A transformer's terminal board stands in front of its core clamps, and four of these parts join the two. The lower pair is used upside down. We need 1,200 a year.

Sizes are from the centre of an M8 hole in the board's rear face:
- The clamp's steel flange is 5 mm thick. Its outer face lies 25 mm up, and runs from 73 to 123 mm back, where the clamp's web rises.
- The clamp ends 18 mm to the outboard side.
- A rod's washer hangs down to 36 mm up, in front of the web.
- Pressing the coils can shift the flange by 2 mm up or down.
- At one of the four places, a fuse rail's M5 screw comes through the board 32 mm below the M8 hole. It must connect the rail to the earthed clamp. The clamp is painted with its brackets on, and dipped in varnish before the board is mounted.
- The board and its fittings weigh about 8 kg, acting 7 mm in front of its rear face. Any two parts must carry it.

This is an angle of 4 mm S235, laser cut and bent once, because it only has to turn from the board's upright face to the clamp's level flange. Steel can be welded to the clamp, which also earths the bracket.

The arm reaches 100 mm back, so it laps 27 mm of the flange for the weld and stops 23 mm short of the web. Its top is 29 mm above the M8 hole, 7 mm lower than the rod's washer.

If two brackets carry the 8 kg, each takes 39 N at 80 mm from the flange's edge. On a section of 30 x 4 mm that is 39 × 80 / 80 mm³ = 39 MPa, against a yield of 235.

The M8 slot is 13 x 9 mm and upright, which gives the 2 mm each way. A smaller slot 32 mm below takes the rail's screw. Both lie on the centreline, so one part fits all four places, and the second slot stays empty in three of them.

Through paint and varnish, the screw's washer doesn't reliably earth the rail. So at the rail's place, a 16 mm circle round the smaller slot is kept as bare steel on the rear face: a heat-proof masking disc goes on before painting and comes off after the dip. The washer is 11 mm wide and can sit 2 mm up or down, so it needs 15 mm. Grinding the circle bare after the dip would shed steel dust among the coils. Once the nut is tight, varnish is brushed round the washer against rust.

The part in OpenSCAD (millimetres):

```openscad
// Board bracket. An angle, lapped on a clamp's flange; a screw of the fuse rail
// passes through one of them and earths the rail.
// Drawn with the board's leaf lying flat: y is up in the upper pair, and z points
// forward to the board. The origin is the M8 hole's centre in the board's rear face.

$fn = 96;

PLATE = 4;
CLEAR = [[3, 3.2], [4, 4.5], [5, 5.5], [6, 6.6], [8, 9], [10, 11], [12, 13.5]];  // clearance holes
WINDOW_H = 340;
CLAMP_T = 5;
TAKE_UP = 4;
BRACKET = [30, 100, 75];
BRACKET_Z = 150;
RAIL_Z = 118;
eps = 0.01;

width = BRACKET[0];
depth = BRACKET[1];
height = BRACKET[2];
mid = PLATE / 2;
heel = WINDOW_H / 2 + CLAMP_T + mid - BRACKET_Z;

function arc(centre, r, from, to, n = $fn / 4) =
    [for (i = [0:n]) let (a = from + (to - from) * i / n)
        centre + r * [cos(a), sin(a)]];

// Section of a sheet of thickness t, bent along this middle line:
// level from start to corner, then down to the height end.
module bent(t, start, corner, end) {
    radius = 1.5 * t;
    centre = corner - [radius, radius];
    polygon(concat(
        [[start, corner[1] + t / 2]],
        arc(centre, radius + t / 2, 90, 0),
        [[corner[0] + t / 2, end], [corner[0] - t / 2, end]],
        arc(centre, radius - t / 2, 0, 90),
        [[start, corner[1] - t / 2]]
    ));
}

// Slot along y, of this overall length
module slot(length, d) {
    hull()
        for (side = [-1, 1])
            translate([0, side * (length - d) / 2])
                circle(d = d);
}

difference() {
    rotate([90, 0, 90])
        linear_extrude(width, center = true)
            bent(PLATE, heel + mid - height, [heel, -mid], -depth);

    // At the rail's place, a 16 mm circle round the smaller slot is masked from
    // paint and varnish on the rear face, where the screw's washer earths the rail.
    for (hole = [[BRACKET_Z, 8], [RAIL_Z, 5]]) {
        clear = lookup(hole[1], CLEAR);
        translate([0, hole[0] - BRACKET_Z, -PLATE - eps])
            linear_extrude(PLATE + 2 * eps)
                slot(clear + TAKE_UP, clear);
    }
}
```
